All eighteen driven joints of a walking robot use the same output shaft, which carries a gear wheel between two bearings and the next leg link on one end. From the middle of the joint, the 10 x 5 mm bearings are centred at -18.5 and +18.5 mm; the link's face, with a 12 mm pilot hole and four M4 clearance holes on a 22 mm circle, is at -27 mm; the wheel's 10 mm keyed hub starts at -14 mm and ends at +6 mm at the longest; and an angle sensor's 6 mm D-shaft comes in from the other end as far as +11.5 mm and must turn with the joint without play. The worst joints see 12 N m of torque, or 10 N m of bending at the link's end, outdoors.

The link hangs outside the bearings and bends the shaft: 10 N m on a 10 mm round is 102 MPa. At another joint, 12 N m of torque gives 61 MPa of shear. The keyway raises both locally, and 7075-T6 leaves room for it at about a third of steel's weight.

Flange and shaft are turned in one piece against a centre. The flange is 30 mm across and 5 mm thick, enough thread for M4, and scalloped between the screws. An 11.96 mm pilot centres the link.

Only the first 5 mm of journal, at 10.004 mm, is tight, for the bearing pressed on first. The rest is 9.995 mm, so wheel and far bearing slide on. A 1 mm shoulder at one end and a circlip at the other locate the shaft, with a shim, nominally 0.5 mm and picked at assembly, between the far bearing and the circlip.

The keyway is 3 mm wide and 20 mm long. A 6.02 mm socket, 12.5 mm deep, takes the sensor, and a radial M3 screw on its flat removes the play.

CAD program (CadQuery, mm):

```python
"""Joint shaft."""

import cadquery as cq

POINT = 0.3
LEAD_IN = 0.3
SHAFT_CHAMFER = 0.4
BOX = 40
OUTSIDE = BOX / 2
BEARING_BORE, BEARING_WIDTH = 10, 5
BEARING_FLANGE = 1
K5, H6 = 0.004, -0.005  # a shaft is tight only under the bearing that goes onto it first
BEARING_FACE = OUTSIDE + BEARING_FLANGE
SHIM = 0.5
KEY_WIDTH, KEY_LENGTH, KEY_FLOOR = 3, 20, 3.2
SHAFT_D, JOURNAL_D = BEARING_BORE + H6, BEARING_BORE + K5
SHAFT_END, SHOULDER_D, SHOULDER = 23.5, 12, 1
FLANGE_D, FLANGE_T, FLANGE_PCD, SCALLOP_D, SCALLOP_AT = 30, 5, 22, 12, 14.5
FLANGE_FACE = BEARING_FACE + SHOULDER + FLANGE_T
PILOT_D, PILOT_PLAY, PILOT, PILOT_HOLLOW_D, PILOT_HOLLOW = 12, 0.04, 2.5, 8, 4
GROOVE_D, GROOVE, GROOVE_AT = 9.6, 1.1, BEARING_FACE + SHIM  # DIN 471, 10 x 1
SOCKET_D, SOCKET_DEPTH, SOCKET_DRILL = 6.02, 12.5, 5.8  # takes a 6 mm shaft with a flat
SOCKET_SCREW_AT, SOCKET_SCREW_ANGLE = 13, 45  # bears on the flat of the sensor's shaft, and so clocks its track
WHEEL_AT = -14
KEY_AT = WHEEL_AT + KEY_LENGTH / 2


def boss(d, z0, z1):
    """A round from z0 to z1."""
    return cq.Workplane("XY", origin=(0, 0, z0)).circle(d / 2).extrude(z1 - z0)


def turned(*points):
    """A round about z with the given (radius, height) profile."""
    return cq.Workplane("XZ").polyline(points).close().revolve(360, (0, 0), (0, 1))


def key_outline(length, width, floor, z=0):
    """A round-ended key or groove along z, on the +x side of a shaft."""
    return cq.Workplane("YZ", origin=(floor, 0, z)).slot2D(length, width, 90)


pilot_end = -FLANGE_FACE - PILOT
drilled = SHAFT_END - SOCKET_DEPTH - 1

shaft = (
    boss(SHAFT_D, -BEARING_FACE, SHAFT_END).faces(">Z").edges().chamfer(SHAFT_CHAMFER)
    .union(boss(JOURNAL_D, -BEARING_FACE, BEARING_WIDTH - BEARING_FACE))
    .union(boss(SHOULDER_D, -FLANGE_FACE, -BEARING_FACE))
    .union(boss(FLANGE_D, -FLANGE_FACE, FLANGE_T - FLANGE_FACE).edges("%CIRCLE").chamfer(LEAD_IN))
    .union(boss(PILOT_D - PILOT_PLAY, pilot_end, -FLANGE_FACE).faces("<Z").edges().chamfer(SHAFT_CHAMFER))
)

groove = (
    cq.Workplane("XY", origin=(0, 0, GROOVE_AT))
    .circle(SHOULDER_D / 2)
    .circle(GROOVE_D / 2)
    .extrude(GROOVE)
)
socket = turned(
    (0, SHAFT_END),
    (SOCKET_D / 2 + LEAD_IN, SHAFT_END),
    (SOCKET_D / 2, SHAFT_END - LEAD_IN),
    (SOCKET_D / 2, SHAFT_END - SOCKET_DEPTH),
    (SOCKET_DRILL / 2, SHAFT_END - SOCKET_DEPTH),
    (SOCKET_DRILL / 2, drilled),
    (0, drilled - POINT * SOCKET_DRILL),
)
pilot_hollow = turned(
    (0, pilot_end),
    (PILOT_HOLLOW_D / 2, pilot_end),
    (PILOT_HOLLOW_D / 2, pilot_end + PILOT_HOLLOW),
    (0, pilot_end + PILOT_HOLLOW + POINT * PILOT_HOLLOW_D),
)
flange_plane = cq.Workplane("XY", origin=(0, 0, -FLANGE_FACE))
bolt_holes = flange_plane.polarArray(FLANGE_PCD / 2, 45, 360, 4).circle(4 / 2).extrude(FLANGE_T)
scallops = flange_plane.polarArray(SCALLOP_AT, 0, 360, 4).circle(SCALLOP_D / 2).extrude(FLANGE_T)
keyway = key_outline(KEY_LENGTH, KEY_WIDTH, KEY_FLOOR, KEY_AT).extrude(KEY_WIDTH)
socket_screw = (
    cq.Workplane("YZ", origin=(0, 0, SOCKET_SCREW_AT))
    .circle(3 / 2)
    .extrude(SHAFT_D)
    .rotate((0, 0, 0), (0, 0, 1), SOCKET_SCREW_ANGLE)
)

result = (
    shaft.cut(groove)
    .cut(socket)
    .cut(pilot_hollow)
    .cut(bolt_holes)
    .cut(scallops)
    .cut(keyway)
    .cut(socket_screw)
)
```
